- Job: joins the tilt motor of a camera gimbal to the end of a crossbar, and keeps the tilt axis in line with a bearing at the bar's other end.
- Datum: the tilt axis; x forward, z up.
- Motor: 48 mm flange, a pilot 23.96 mm across and 2 mm high, and four M3 threads at 17.7 mm radius, at 45 degrees. Leads of 5 mm at x = -17.7, z = 0.
- Crossbar end: a face from x = -86 to -76 and z = -31 to -1. M3 threads at x = -81, z = -10.5 and -21.5.
- Two 3 mm dowels stand in that face at x = -81, z = -5 and -27. Their distance varies by 0.07 mm either way.
- Load: 50 N across the tilt axis in a hard landing.
- Parts must interchange without fitting. 50 a year.

Interchange settles the dowel seats. Two close round holes would jam when the dowels' distance varies by 0.07 mm. So one seat is a 3.02 mm hole, which places the arm, and the other a slot 3.04 mm wide and 3.6 mm long, pointing at the hole. It gives 0.3 mm either way along its length, and only stops the arm from turning.

The arm is a flat 3 mm aluminium plate. A laser cuts the outline; the pilot seat, hole and slot are then cut in one set-up on the mill, so that they are true to each other.

The plate is a 48 mm disc round the motor, running into a 30 mm high foot that covers the bar's end. At the foot, 50 N x 81 mm = 4 N m. Even with slack screws, the dowels take 4 / 0.022 = 180 N each, about 20 MPa on the 3 mm thickness.

The model, in CadQuery:

```python
"""Motor arm."""

import math
import cadquery as cq

CLEAR = {2.5: 2.9, 3: 3.4, 4: 4.5, 5: 5.5}  # clearance holes, ISO 273 medium
RUN = 0.04  # play of a running or slip fit
DOWEL_D = 3
DOWEL_SLIP, DOWEL_SLOT = 3.02, (3.6, DOWEL_D + RUN)  # the reamed hole and the milled slot of a plate that slips onto two ISO 2338 m6 dowels
SMALL = dict(d=48, bolts=17.7, wire=5, wire_r=17.7)
DRUM_H = 25
PILOT_D = 24
HUB_T = 11
GIMBAL_T = 3
COLUMN_Y = -105
BOSS_R = 17
ROLL_BASE = COLUMN_Y - BOSS_R
BAR_Y = ROLL_BASE + DRUM_H + HUB_T
BAR_T = 10
BAR_H = 20
BAR_SCREW = 5.5
BAR_DROP = 16
BAR_PAD = 30
BAR_DOWEL = 11
BAR_ENDS, BAR_DOWELS = ([(BAR_Y + BAR_T / 2, side * z - BAR_DROP) for side in (1, -1)] for z in (BAR_SCREW, BAR_DOWEL))


def polar(r, angle, centre=(0, 0)):
    return centre[0] + r * math.cos(math.radians(angle)), centre[1] + r * math.sin(math.radians(angle))


def bearing_to(a, b):
    return math.degrees(math.atan2(b[1] - a[1], b[0] - a[0]))


def motor_bolts(r):
    return [polar(r, a) for a in range(45, 360, 90)]


def stator_seat(body, m, angle=0):
    """Screw holes, the seat of the motor's pilot and the way for the leads."""
    return (
        body
        .pushPoints(motor_bolts(m["bolts"])).circle(CLEAR[3] / 2).cutBlind(GIMBAL_T)
        .pushPoints([(0, 0)]).circle(PILOT_D / 2).cutBlind(GIMBAL_T)
        .pushPoints([polar(m["wire_r"], angle)]).circle((m["wire"] + 0.5) / 2).cutBlind(GIMBAL_T)
    )


def dowel_seats(body, hole, slot):
    """The hole places a plate on its first dowel; the slot points at the hole, and clocks the plate on the second"""
    return (
        body
        .pushPoints([hole]).circle(DOWEL_SLIP / 2).cutBlind(GIMBAL_T)
        .pushPoints([slot]).slot2D(*DOWEL_SLOT, angle=bearing_to(slot, hole)).cutBlind(GIMBAL_T)
    )


def yoke_arm(r):
    """Drawn from the tilt axis, with x forward; its y is the brief's z, up. Two dowels set it on the crossbar, so that both ends of the tilt axis are in line."""
    top, bottom = BAR_PAD / 2 - BAR_DROP, -BAR_PAD / 2 - BAR_DROP
    return (
        cq.Workplane("XY")
        .polyline([(BAR_Y, top), (BAR_Y, bottom), (BAR_Y + 16, bottom), (0, -BAR_H / 2), (0, BAR_H / 2), (BAR_Y + 16, top)])
        .close()
        .extrude(GIMBAL_T)
        .edges("|Z").edges(">>X[1]").fillet(10)
        .edges("|Z and <X").fillet(2)
        .union(cq.Workplane("XY").circle(r).extrude(GIMBAL_T))
        .edges("|Z")
        .filter(lambda e: abs(math.hypot(e.Center().x, e.Center().y) - r) < 0.01 and e.Center().x < 0)
        .fillet(10)
        .pushPoints(BAR_ENDS).circle(CLEAR[3] / 2).cutBlind(GIMBAL_T)
    )


arm = yoke_arm(SMALL["d"] / 2)
arm = stator_seat(arm, SMALL, 180)
arm = dowel_seats(arm, *BAR_DOWELS)

result = arm
```
